This enclosure covers two position switches on the earthed aluminium housing of an air-driven vacuum valve, in room air; the contacts may carry 240 V, so the enclosure must be earthed too. It stands on a flat around a raised pad, 69.6 by 45.9 mm at the foot with 6.3 mm corners; from its centre, x along the stem, a flange stands at x = -39.5 mm and a step at +44 mm, the width may not pass 50.8 mm, the switches' solder tags reach 21.8 mm above the flat, and their setting screws lie at y = 15 mm from x = -11 to 20.5 mm. A 56 by 50.3 mm connector plate, centred at x = -1 mm, closes the outer side, with a socket reaching 7 mm in behind it, wired to the switches, and the pad has M4 threads at (-23, 14) and (21, -14) mm; 600 a year.

At 600 a year a moulding tool doesn't pay, and a plastic box could not be earthed. The box is therefore milled from 6061-T6 and black anodised, with the rim masked: bare metal there meets the earthed housing, whose anodised flat must be masked too.

The 70 by 46.3 mm pocket drops over the pad with 0.2 mm all round, so the pad places it. Walls of 2 mm bring the width to 50.3 mm, inside the limit. The pocket is 41 mm deep, and its 6.5 mm corners let a 12 mm cutter reach the bottom.

The 44 mm height leaves 44 - 7 - 21.8 = 15.2 mm between socket and solder tags for the wires to bend.

A 50 by 42 mm window in the 3 mm outer wall reaches every setting screw, so a switch can be set with the box on. The long M4 screws also pass through it and clamp the box under the connector plate, so the box needs no other holes.

The model, in CadQuery:

```python
"""Indicator box. Open toward the housing at z = 0, the flat; x and y count from the pad's centre.
BOX_X and COVER_X are the middles of box and connector plate along the stem; only their difference counts here."""

import cadquery as cq

FLANGE_H = 50.3
BOX_X, BOX_L, BOX_DEPTH, BOX_R = 51.5, 74, 44, 4
BOX_WALL, BOX_BACK, BOX_CORNER, WINDOW = 2, 3, 6.5, (50, 42)
COVER_X = 50.5
BASE = (True, True, False)

cavity = (
    cq.Workplane("XY")
    .box(BOX_L - 2 * BOX_WALL, FLANGE_H - 2 * BOX_WALL, BOX_DEPTH - BOX_BACK, centered=BASE)
    .edges("|Z")
    .fillet(BOX_CORNER)
)

# over all screws and wired tags; the connector plate, tipped, passes through it
window = (
    cq.Workplane("XY")
    .box(*WINDOW, BOX_DEPTH, centered=BASE)
    .edges("|Z")
    .fillet(BOX_CORNER)
    .translate((COVER_X - BOX_X, 0, 0))
)

result = (
    cq.Workplane("XY")
    .box(BOX_L, FLANGE_H, BOX_DEPTH, centered=BASE)
    .edges("|Y and >Z")
    .fillet(BOX_R)
    .cut(cavity)
    .cut(window)
)
```
